- Job: a flat, reusable rim that holds sawing tape taut round square work.
- Datum: frame centre, +y towards the leading flat.
- Cassette slots and clamps: four flats, 380 +0/−0.5 mm across both ways; arcs on a 400 mm circle; 1.5 ± 0.05 mm thick.
- First guide pin: 3.2 mm, centre at (90, 172), in a 60° V opening to +y.
- Second guide pin: bears on the floor of a 120° step; inner corner at (−86, 170.4), floor running towards −x.
- Work: 240 mm square, centred, with at least 15 mm of free tape all round.
- Tape border: at least 10 mm wide everywhere.
- Load: 100 N in plane, square to a flat at its middle, one side stuck; no permanent bend.
- A knife trims tape on the face at each use.
- Flat within 0.2 mm.
- Deionised water and isopropanol, 20 to 80 °C; no flaking.
- 3,000 a year.

The panel's corners and the 400 mm rim compete for the same space, so the opening comes first. A 283 mm square with 30 mm corners leaves 18.0 mm of free tape and 12.3 mm of border at the tightest places. With sharp corners it would break through the rim.

If one corner took the whole jam, it would see 100 N × 137 mm / 38 mm³, about 360 MPa, and a tenth more at the curved inner edge. Stainless steel 420 hardened to 47 to 53 HRC carries that and resists the knife; left bare, it has no plating to flake.

The blank is laser cut from soft 1.5 mm sheet, since 3,000 a year does not justify so large a die. It is then hardened between flat plates, polished and passivated.

The V's apex lies 3.2 mm behind the pin's centre. A 1 mm root radius resists quench cracks and still clears the pin by 0.6 mm. The same radius takes the points off the rim.

CAD program (build123d, mm):

```python
"""Frame."""

from math import radians, sin
from build123d import *

OUTER_D = 400
ACROSS_FLATS = 380
THICKNESS = 1.5
OPENING = 283
OPENING_R = 30
V_ANGLE = 60
GAUGE_PIN_D = 3.2
GAUGE_PIN_DEPTH = 18  # its centre, behind the leading flat
V_FROM_SIDE = 100  # from the right flat
V_DEPTH = GAUGE_PIN_DEPTH + GAUGE_PIN_D / 2 / sin(radians(V_ANGLE / 2))
STEP_ANGLE = 120
STEP_FROM_SIDE = 276  # from the right flat
STEP_DEPTH = 19.6  # behind the leading flat
NOTCH_FLANK = 50  # runs out past the rim
CORNER_R = 1  # against quench cracks in the notches and sharp points on the rim


def notch(apex, first_flank, angle):
    """A wedge that opens anticlockwise from the direction of its first flank."""
    flank = Vector(NOTCH_FLANK, 0)
    return [apex, *[apex + flank.rotate(Axis.Z, first_flank + a) for a in (0, angle)]]


across_flats = ACROSS_FLATS

datum = Vector(across_flats, across_flats) / 2  # where the right and leading flats would meet
v_apex = datum - (V_FROM_SIDE, V_DEPTH)
step_apex = datum - (STEP_FROM_SIDE, STEP_DEPTH)
with BuildPart() as frame:
    with BuildSketch() as plan:
        Circle(OUTER_D / 2)
        Rectangle(across_flats, across_flats, mode=Mode.INTERSECT)
        Polygon(*notch(v_apex, 90 - V_ANGLE / 2, V_ANGLE), align=None, mode=Mode.SUBTRACT)
        Polygon(*notch(step_apex, 180 - STEP_ANGLE, STEP_ANGLE), align=None, mode=Mode.SUBTRACT)
        fillet(plan.vertices(), CORNER_R)
        RectangleRounded(OPENING, OPENING, OPENING_R, mode=Mode.SUBTRACT)
    extrude(amount=THICKNESS)  # the brushed edges are drawn square

result = frame.part
```
